This plate carries the inner ends of a robot's left track unit and bolts flat to the hull. Positions are (x forward, z up) in mm from the ground.

- Drive housing: 54 spigot at (-370, 82.5), four M8 at radius 37, first at 65 degrees.
- Road-wheel axles, 12: (-254, 40), (115, 40), (-101, 87), (235, 47).
- Hull bolts, M8: (-270, 115), (-190, 95), (30, 105), (60, 190), (200, 210).
- Tie bars, M6 from the hull side: (-263, 157), (-186, 44), (8, 212), (52, 44), (281, 265), (329, 115).
- Guide shoes, M5, likewise: (-170, 177), (-121, 152), (306, 89).
- Cross tube: three M6 at radius 24 round (238, 97), first at 90 degrees.
- Idler axle, 20: (367.4, 229), adjustable by 30 along 28.5 degrees. Its tensioner block, 54 behind on the hull side, has two M5 22 apart and a lock nut needing a spanner; its cover has four M4, 87 behind and 23 ahead of the axle, 32 to each side.

Cleat tips pass 82.5 from the sprocket's centre. The idler's axle pulls with up to 850 N on this plate. Wet; 60 a year.

Nearly everything here is a position in one plane, so a flat plate is enough. I cut it by laser from 4.76 mm 6061-T6, then drill, tap and countersink it in a jig, and powder-coat it with the housing's hole, the axle holes and the threads masked.

The thickness comes from the screws. Tie-bar heads must lie flush against the hull, and an M6 countersink is 3.7 mm deep. Strength asks for less: even 850 N on one of the small axle holes would give only 850 / (12 × 4.76) = 15 MPa.

The housing's hole is 54.2 mm and centres the drive. The axle holes are 12.1 mm and must stay bare: 0.06 mm of powder a side would leave 11.98 mm, too tight for the 12 mm axles. The idler's axle runs in a slot 20.4 mm wide with 30 mm of travel, and a 40 × 32 mm window behind the tensioner block lets a spanner reach the lock nut. Round the sprocket the edge has a radius of 73 mm, so the cleats stand 9.5 mm proud and grip before the plate touches.

The part in CadQuery (millimetres):

```python
"""Inner plate left, drawn flat: x is forward and y is the height above the ground. The hull's side is z = 0, the track's side z = -4.76."""

from math import acos, atan2, cos, degrees, dist, radians, sin
import cadquery as cq

PLATE_T = 4.76
CLEAR = {3: 3.4, 4: 4.5, 5: 5.5, 6: 6.6, 8: 9, 10: 11}
B6004 = (20, 42, 12)
SPROCKET, IDLER, PLATE_NOSE = (-370, 82.5), (367.4, 229), (375, 233)
CLEAT_R = 82.5
PLATE_R = 73
SMALL_WHEELS, MAIN_WHEEL, CORNER_WHEEL = [(-254, 40), (115, 40)], (-101, 87), (235, 47)
ROAD_WHEELS = [*SMALL_WHEELS, MAIN_WHEEL, CORNER_WHEEL]
AXLE_END = 12
HOUSING_SPIGOT = 54
DRIVE_BOLT_R = 37
MOTOR_TILT = 20  # the track motors rise from their gearboxes, clear of the floor
TIE_BARS = [(-263, 157), (-186, 44), (8, 212), (52, 44), (281, 265), (329, 115)]
SHOE_SCREWS, RAMP_SCREW = [(-170, 177), (-121, 152)], (306, 89)
HULL_BOLTS = [(-270, 115), (-190, 95), (30, 105), (60, 190), (200, 210)]
CROSS_TUBE = (238, 97)
CROSS_BOLT_R = 24
TENSION_ANGLE, TENSION_BACK, TENSION_ON = 28.5, 16, 14
HAT_SCREWS = [(s, v) for s in (-87, 23) for v in (-32, 32)]
FIXED_AT = -54
FIXED_L = 16
FIXED_SCREWS = 22
SPANNER_WINDOW = (40, 32)


def polar(r, angle, about=(0, 0)):
    return about[0] + r * cos(radians(angle)), about[1] + r * sin(radians(angle))


def ring_of(r, count, first=0, about=(0, 0)):
    return [polar(r, first + k * 360 / count, about) for k in range(count)]


def countersink(plate, places, d):
    """For ISO 10642 heads."""
    return plate.pushPoints(places).cskHole(CLEAR[d], 2 * 1.12 * d, 90)


def on_tensioner(s, v=0):
    return polar(v, TENSION_ANGLE + 90, polar(s, TENSION_ANGLE, IDLER))


def tangent_angle(a, ra, b, rb):
    """The direction from the centres to a run that goes anticlockwise from wheel a to wheel b."""
    return degrees(atan2(b[1] - a[1], b[0] - a[0]) - acos((ra - rb) / dist(a, b)))


DRIVE_BOLTS = ring_of(DRIVE_BOLT_R, 4, 45 + MOTOR_TILT, SPROCKET)
FIXED_HOLES = [on_tensioner(FIXED_AT, s * FIXED_SCREWS / 2) for s in (-1, 1)]
CROSS_BOLTS = ring_of(CROSS_BOLT_R, 3, 90, CROSS_TUBE)
PLATE_FACE = cq.Plane(origin=(0, 0, -PLATE_T), xDir=(1, 0, 0), normal=(0, 0, -1))


def plate_outline():
    rounds = [(SPROCKET, PLATE_R), (CORNER_WHEEL, CORNER_WHEEL[1] - CLEAT_R + PLATE_R), (PLATE_NOSE, PLATE_R)]
    edges, inset = [tangent_angle(*rounds[k], *rounds[(k + 1) % 3]) for k in range(3)], (1.5, 1.5, 0)
    # the angles at which each straight edge leaves one round and meets the next
    leave = [edges[k] + degrees(acos(1 - inset[k] / rounds[k][1])) for k in range(3)]
    meet = [edges[k] - degrees(acos(1 - inset[k] / rounds[(k + 1) % 3][1])) for k in range(3)]
    outline = cq.Workplane("XY").moveTo(*polar(rounds[0][1], leave[0], rounds[0][0]))
    for k in range(3):
        at, r = rounds[(k + 1) % 3]
        end = leave[(k + 1) % 3]
        middle = meet[k] + (end - meet[k]) % 360 / 2
        outline = outline.lineTo(*polar(r, meet[k], at)).threePointArc(polar(r, middle, at), polar(r, end, at))
    return outline.close()


def make_inner_plate_left():
    window = (
        cq.Workplane("XY")
        .rect(*SPANNER_WINDOW)
        .extrude(-PLATE_T)
        .edges("|Z")
        .fillet(2.5)
        .rotate((0, 0, 0), (0, 0, 1), TENSION_ANGLE)
        .translate((*on_tensioner(FIXED_AT - FIXED_L / 2 - SPANNER_WINDOW[0] / 2), 0))
    )
    plate = (
        plate_outline()
        .extrude(-PLATE_T)
        .pushPoints([polar((TENSION_ON - TENSION_BACK) / 2, TENSION_ANGLE, IDLER)])
        .slot2D(TENSION_ON + TENSION_BACK + B6004[0] + 0.4, B6004[0] + 0.4, TENSION_ANGLE)
        .cutBlind(-PLATE_T)
        .cut(window)  # room for the spanner
        .pushPoints([on_tensioner(*q) for q in HAT_SCREWS])
        .hole(4)
        .pushPoints([SPROCKET])
        .hole(HOUSING_SPIGOT + 0.2)
        .pushPoints(HULL_BOLTS + DRIVE_BOLTS)
        .hole(CLEAR[8])
        .pushPoints(CROSS_BOLTS)
        .hole(CLEAR[6])
        .pushPoints(ROAD_WHEELS)
        .hole(AXLE_END + 0.1)
    )
    plate = countersink(plate, TIE_BARS, 6)
    plate = countersink(plate, [*SHOE_SCREWS, RAMP_SCREW], 5)
    # y points down on the track's side
    return countersink(plate.copyWorkplane(cq.Workplane(PLATE_FACE)), [(x, -y) for x, y in FIXED_HOLES], 5)


result = make_inner_plate_left()
```
